A heading sensor sits dry under a can on the deck of an underwater crawler. This part closes the can from below and carries the sensor.

- Datum: can axis at the deck's top face, z up, y aft, mm.
- Can: outside 101, bore 80, rim facing down, four M4 threads 11 deep on a 90.5 circle at 45°. Inside it is 68 high from the rim.
- Deck: 6.35 thick, M4 clearance holes on the same circle, screws from below; a 26 hole at y −29.
- Sensor: 58 × 40 × 24, four M4 clearance holes at x ±24.5, y ±14. It must see no magnetic material nearby.
- Connector: 7/16-20, 12.7 shank, from below at y −29.
- Sea water at 8 bar, proof 10.
- Yearly need: 20.

A round plug for a round bore is turned work, and 6061-T6 does not disturb the sensor. It is clear anodised.

A 10 mm flange, 101 across, lies between deck and can. Four M4 screws pass through deck and flange into the can's rim, so one set holds all three. Above the flange a 79.94 mm plug enters the 80 mm bore. Its groove has a 75.4 mm root for a 3 mm O-ring, a 23 per cent squeeze. Sealing on the bore means the screws need not press the joint shut.

The plug rises to 24 mm. Pressure does not set that: a disc on an 80 mm circle sees only 1.24 × 1.0 × (40/24)² = 3.4 MPa. The height gives the groove its place and the connector a full thread. The connector's hole stays 3 mm inside the groove's root.

The sensor stands on top, on four M4 threads 8 mm deep, with 30 mm above it for its lead.

The part in build123d (millimetres):

```python
"""Compass base."""

import math
from build123d import *

SMALL_PORT, LARGE_PORT = 11.11, 15.88  # 7/16-20 and 5/8-18 UNF, for wet-mate bulkhead connectors
THREAD_PITCH = {3: 0.5, 4: 0.7, 5: 0.8, 6: 1, 8: 1.25, 10: 1.5, 12: 1.75, SMALL_PORT: 1.27, LARGE_PORT: 1.41}
CLEAR = {3: 3.4, 4: 4.5, 5: 5.5, 6: 6.6, 8: 9, 10: 11}
GROOVE_W = 4
GROOVE_DEPTH = 2.3
COMPASS_D = 101
COMPASS_BORE = 80
COMPASS_BASE_T = 10
COMPASS_PCD = 90.5
COMPASS_PORT = 29
DOWN = (Align.CENTER, Align.CENTER, Align.MAX)
Z = Vector(0, 0, 1)
BOTH = (1, -1)


def at(origin, z=Z, x=None):
    """The place whose z axis points along z."""
    return Location(Plane(origin, z_dir=z) if x is None else Plane(origin, x_dir=x, z_dir=z))


def ring(pcd, count, start=0):
    return [(pcd / 2 * math.cos(a), pcd / 2 * math.sin(a)) for a in (math.radians(start + 360 * k / count) for k in range(count))]


def corners(length, width):
    return [(i * length / 2, j * width / 2) for i in BOTH for j in BOTH]


def level(points, z, way=Z):
    return [at((x, y, z), way) for x, y in points]


def drilled(places, d, depth):
    with Locations(*places):
        Cylinder(d / 2, depth, align=DOWN, mode=Mode.SUBTRACT)


def tap_drill(size):
    return round(size - THREAD_PITCH[size], 1)


def tapped(places, size, depth):
    """Blind threads, with the tap drill two pitches deeper."""
    drilled(places, size, depth)
    drilled(places, tap_drill(size), depth + 2 * THREAD_PITCH[size])


def turned(*profile):
    """Revolves (diameter, z) corners about z."""
    with BuildSketch(Plane.XZ) as section:
        Polygon(*[(d / 2, z) for d, z in profile], align=None)
    revolve(section.sketch, Axis.Z)


def piston(bore, z):
    """The corners of an O-ring groove that begins at z on a spigot for this bore."""
    root = bore - 2 * GROOVE_DEPTH
    return [(bore - 0.06, z), (root, z), (root, z + GROOVE_W), (bore - 0.06, z + GROOVE_W)]


def unit_holes(size, centre=(0, 0)):
    return [(centre[0] + x, centre[1] + y) for x, y in corners(size[0] - 9, size[1] - 12)]


COMPASS_SIZE = (58, 40, 24)

top = COMPASS_BASE_T + 14
with BuildPart() as base:
    turned((0, 0), (COMPASS_D, 0), (COMPASS_D, COMPASS_BASE_T - 1), (COMPASS_D - 2, COMPASS_BASE_T), (COMPASS_BORE - 0.06, COMPASS_BASE_T), *piston(COMPASS_BORE, COMPASS_BASE_T + 5), (COMPASS_BORE - 0.06, top - 1), (COMPASS_BORE - 2.06, top), (0, top))
    drilled([at((0, -COMPASS_PORT, 0), -Z)], SMALL_PORT, top)
    drilled(level(ring(COMPASS_PCD, 4, 45), COMPASS_BASE_T), CLEAR[4], COMPASS_BASE_T)
    tapped(level(unit_holes(COMPASS_SIZE), top), 4, 8)

result = base.part
```
